A racing quadcopter needs a housing for its nose camera, looking forward and up at 45 to 60°.

Datum: craft centre on the lower deck, y to the rear, z up.
- It is held by two knurled standoffs, 5 mm across, at (±11.25, -25.25). They are 25 mm long between the lower and upper decks. The upper deck goes on last.
- Camera: 14 x 14 mm, lens barrel up to 12 mm, one M2 screw from each side. The side holes lie up to 3.8 mm behind the face, depending on make.
- Propellers 129.5 mm across turn about (±67.6, -68.8), between z = 15 and 23. Keep 2.5 mm away.
- Circuit boards start at y = -19.

Expect 50 N from the front in a crash. No extra screws into the decks, please. It is red, and we sell 400 a year.

With no screws allowed, the standoffs have to do the holding. Two sleeves push down over them. Each bore is 5.3 mm, with three small ribs that grip by 0.05 mm; one rib in front and a close pair behind let the sleeve spring oval. The sleeves are 25.05 mm tall, so the upper deck also nips their ends. Powder prints vary by about 0.2 mm, more than either nip, so a mount can come out loose or tight: try the first ones between the decks, and correct the ribs and the height before more are printed.

A hood tilted 53° joins the sleeves and shields the camera. Its pocket is 14.4 mm wide and the lens opening 12.2 mm. The M2 holes are slots with 1 mm of travel, for different cameras, and the screw heads are sunk.

By z = 14 the sleeves taper from 7.8 to 7.4 mm and shift inward, which leaves the propellers 3.1 mm at rest.

Nylon powder printing in PA12 makes this shape without a mould or supports. It is printed with the sleeves upright, the powder leaves through the open hood and the bores, and the piece is dyed red. The 50 N blow still needs a test.

CAD program (CadQuery, mm):

```python
"""Camera mount."""

import math
import cadquery as cq

ARM_ANGLE = 45.5  # only the default angle of on_arm; the ribs bring their own
POST_ACROSS, POST_ALONG = 22.5, 50.5  # between the standoffs
POST_X, POST_Y = POST_ACROSS / 2, POST_ALONG / 2
POST_L = 25
POST_D = 5
LEAD_IN = 0.4
RIB_R = 0.5
CAMERA_TILT = 53
RIM_Y, RIM_Z = -28.2, 25.2
SLEEVE_D, RING_H = 7.8, 4
SLIM_D, SLIM_IN, SLIM_BACK, SLIM_Z = 7.4, 0.2, 0.2, 14  # slimmer where the 5.1-inch propellers pass, 3 clear of their tips
LENS_DROP, LENS_D, LENS_CORNER = 9.4, 12.2, 6
HOOD = [(0, 7.5, 17, 7.4), (6, 8.6, 18.9, 5.6), (13, 11.6, 19.4, 7.6), (23, 15, 17.4, 7.5)]  # depth, half width, drop, radius
HOOD_RISE, RIM_R = 14, 0.6
HOOD_BLEND = [(7.4, -34, 0), (8.4, -29.4, 2.5), (11.6, -28.5, 0), (11.2, -POST_Y, 0), (7.4, -POST_Y, 0)]  # from a cheek into its sleeve
BLEND_Z = 8  # where it has run out into the hood
CAMERA_W, CAMERA_DEPTH, CAMERA_CORNER = 14.4, 5.7, 1.5  # 14 x 14 nano camera with an M8 lens
PIVOT_DEPTH, PIVOT_SLOT = 8.3, 1  # for side holes up to 3.8 behind the camera's face
PIVOT_D, PIVOT_HEAD_D, CHEEK_T = 2.4, 4, 1.5  # M2 camera screws
SLEEVE_BORE, SLEEVE_NIP = 5.3, 0.05  # each rib presses on its standoff, and the top plate on the sleeves' ends
SLEEVE_RIB_ANGLES = (-90, 70, 110)  # one at the front and a close pair at the back, so that the sleeve springs oval
SLEEVE_RELIEF = [(-19, 24, 0), (-25.8, 15.5, 9), (-25.8, RING_H, 4), (-19, RING_H, 0)]  # y, z
POSTS = [(POST_X, POST_Y), (-POST_X, POST_Y), (-POST_X, -POST_Y), (POST_X, -POST_Y)]


def on_arm(along, across=0, angle=ARM_ANGLE):
    """The x and y of a place along and across a line that lies at an angle, in degrees, from +x."""
    c, s = math.cos(math.radians(angle)), math.sin(math.radians(angle))
    return along * c - across * s, along * s + across * c


def both_sides(half):
    """The corners of a whole outline from those at x >= 0."""
    return half + [(-x, y, r) for x, y, r in reversed(half) if x]


def outline(workplane, corners):
    """A closed wire of straights and tangent arcs, from corners (x, y, radius)."""
    points = [cq.Vector(x, y) for x, y, _ in corners]
    bends = []
    for k, (here, (_, _, radius)) in enumerate(zip(points, corners)):
        back, on = (points[k - 1] - here).normalized(), (points[(k + 1) % len(points)] - here).normalized()
        reach = radius / math.tan(back.getAngle(on) / 2)
        bends.append((here + back * reach, here + on * reach, radius))
    last = bends[-1][1]
    path = workplane.moveTo(last.x, last.y)
    for start, end, radius in bends:
        path = path.lineTo(start.x, start.y)
        if radius:
            path = path.tangentArcPoint((end.x, end.y), relative=False)
    return path.close()


tilt = math.radians(CAMERA_TILT)
rim = cq.Plane(origin=(0, RIM_Y, RIM_Z), xDir=(1, 0, 0), normal=(0, -math.cos(tilt), math.sin(tilt)))
height, bore = POST_L + SLEEVE_NIP, SLEEVE_BORE / 2
sleeves = [(x, y) for x, y in POSTS if y < 0]


def trough(depth, half, drop, radius, rise=HOOD_RISE):
    return outline(
        cq.Workplane(rim).workplane(offset=-depth),
        both_sides([(half, -drop, radius), (half, rise, 0)]),
    )


lens = (LENS_D / 2, LENS_DROP + LENS_D / 2, LENS_CORNER, 2 * HOOD_RISE)
camera = (CAMERA_W / 2, LENS_DROP + CAMERA_W / 2, CAMERA_CORNER, 2 * HOOD_RISE)
pivot = rim.toWorldCoords((0, -LENS_DROP, -PIVOT_DEPTH))

# Blend from hood to sleeve; it ends under the rim
above_rim = cq.Workplane(rim).workplane(offset=-2 * RIM_R).rect(4 * POST_L, 4 * POST_L).extrude(POST_L)
blend = (
    outline(cq.Workplane("XY", origin=(0, 0, BLEND_Z)), HOOD_BLEND)
    .extrude(height - BLEND_Z)
    .cut(above_rim)
)

# Hood, open toward the top plate, with a rounded rim
lens_room = cq.Solid.makeLoft([trough(0, *lens).val(), trough(CAMERA_DEPTH, *camera).val()])
mount = (
    cq.Workplane(obj=cq.Solid.makeLoft([trough(*row).val() for row in HOOD]))
    .cut(cq.Workplane(obj=lens_room))
    .cut(trough(CAMERA_DEPTH, *camera).extrude(-POST_L))
)
mount = (
    mount.faces(cq.selectors.DirectionMinMaxSelector(rim.zDir))
    .edges()
    .filter(lambda e: rim.toLocalCoords(e.Center()).y < HOOD_RISE - 1)
    .fillet(RIM_R)
)
mount = mount.intersect(
    cq.Workplane("XY")
    .box(4 * POST_X, POST_L, height, centered=(True, False, False))
    .translate((0, -POST_Y - POST_L, 0))
)

# Sleeves for the front standoffs, relieved at the back
for x, y in sleeves:
    slim = (x - math.copysign(SLIM_IN, x), y + SLIM_BACK)
    rings = [
        cq.Wire.makeCircle(d / 2, cq.Vector(*centre, z), cq.Vector(0, 0, 1))
        for z, centre, d in ((0, (x, y), SLEEVE_D), (SLIM_Z, slim, SLIM_D), (height, slim, SLIM_D))
    ]
    mount = mount.union(cq.Workplane(obj=cq.Solid.makeLoft(rings, True)))
mount = mount.union(blend).union(blend.mirror("YZ"))
mount = mount.cut(outline(cq.Workplane("YZ"), SLEEVE_RELIEF).extrude(2 * POST_X, both=True))

# three ribs in each bore bear on the knurl
rib_places = [on_arm(POST_D / 2 - SLEEVE_NIP + RIB_R, 0, angle) for angle in SLEEVE_RIB_ANGLES]
ribs = (
    cq.Workplane("XY")
    .pushPoints([(x + dx, y + dy) for x, y in sleeves for dx, dy in rib_places])
    .circle(RIB_R)
    .extrude(height)
)
mount = mount.cut(cq.Workplane("XY").pushPoints(sleeves).circle(bore).extrude(height).cut(ribs))
for x, y in sleeves:
    lead_in = cq.Solid.makeCone(bore + LEAD_IN, bore - LEAD_IN, 2 * LEAD_IN, cq.Vector(x, y, 0))
    mount = mount.cut(cq.Workplane(obj=lead_in))

# Camera screws, with their heads sunk
cheek = cq.Plane(origin=pivot, xDir=rim.zDir, normal=(1, 0, 0))
mount = mount.cut(
    cq.Workplane(cheek).slot2D(PIVOT_SLOT + PIVOT_D, PIVOT_D).extrude(2 * POST_X, both=True)
)
for side in (1, -1):
    mount = mount.cut(
        cq.Workplane(cheek)
        .workplane(offset=side * (CAMERA_W / 2 + CHEEK_T))
        .slot2D(PIVOT_SLOT + PIVOT_HEAD_D, PIVOT_HEAD_D)
        .extrude(side * POST_X)
    )

result = mount
```
